- Base plate of a hand control panel with four syringes side by side, which a child pushes away from himself with his thumbs.
- Datum: middle of the edge nearest the user.
- Ribs: five upright 3 mm boards, running away from the user, at 0, 36 and 72 mm to each side. They carry the wall that the syringes push on.
- Rib feet: each rib has two tabs, 12 mm long and 3 mm deep. The outer two ribs have theirs centred 17 and 59 mm from the datum edge, the inner three at 38 and 59 mm.
- Shims: two upright boards between the syringes' flanges, 36 mm to each side and 4 to 6 mm from the datum edge. Their lower heads, 12 mm wide, reach down to 1.5 mm above the table, and the plate must clear them.
- Load: up to 50 N on each syringe, away from the user, so up to 50 N on an inner rib.
- It lies flat on the table; nothing may stand out below.
- Room: 190 x 85 mm. 30,000 a year, built without glue.

The thumbs' push has to get from five ribs into one piece, or each rib would rack on its own. A single plate, 172 x 76 mm, takes all five. It is laser-cut from 3 mm MDF and left bare, since it faces the table.

Ten slots, 11.9 x 2.9 mm, take the ribs' tabs. The tabs are as deep as the plate is thick, so they end level with its underside and the panel stands flat. The slots lie lengthwise to the push, and each tab bears on the slot's end. With 50 N on an inner rib, each of its two tabs passes 25 N over 3 x 3 mm, or 2.8 MPa, which MDF takes.

The user's edge has a wide V, 27 mm deep in the middle. It clears the shims' lower heads by 5 mm. The inner ribs' slots lie behind it, with at least 5 mm of board between the V and the nearest slot.

The model, in CadQuery:

```python
"""Console floor. Lies with its V toward the user, and takes the thumbs' push from all five ribs, so that the front wall spans only one syringe.
Origin: middle of the edge away from the user, on the underside; y runs toward the user."""

import cadquery as cq

T = 3  # MDF
GRIP = 0.1  # a slot is this much shorter and narrower than its tab
BAND_TAB = 12
CONSOLE_W = 172
CONSOLE_D = 76
CONSOLE_WEB = 60
PITCH = 36
CONSOLE_TAB_YS = (17, 59)
DIVIDER_TAB_YS = (38, CONSOLE_TAB_YS[1])
DIVIDER_XS = [k * PITCH for k in range(-2, 3)]


def both_halves(corners):
    """The corners of one half, and their images across the y axis."""
    return corners + [(-x, y) for x, y in reversed(corners) if x]


def slots(places, length, width=T):
    return cq.Workplane("XY").pushPoints(places).rect(width - GRIP, length - GRIP).extrude(T)


def console_outline():
    half, web = CONSOLE_W / 2, CONSOLE_WEB
    corners = both_halves([(half, 0), (half, CONSOLE_D), (web, CONSOLE_D), (web, CONSOLE_D - 5), (0, 49)])
    return (
        cq.Workplane("XY")
        .polyline(corners)
        .close()
        .extrude(T)
        .edges("|Z and (<X or >X)")
        .fillet(1)
        .cut(slots([(x, y) for x in DIVIDER_XS[::4] for y in CONSOLE_TAB_YS], BAND_TAB))
    )


plate = console_outline().cut(
    slots([(x, CONSOLE_D - y) for x in DIVIDER_XS[1:4] for y in DIVIDER_TAB_YS], BAND_TAB)
)

result = plate
```
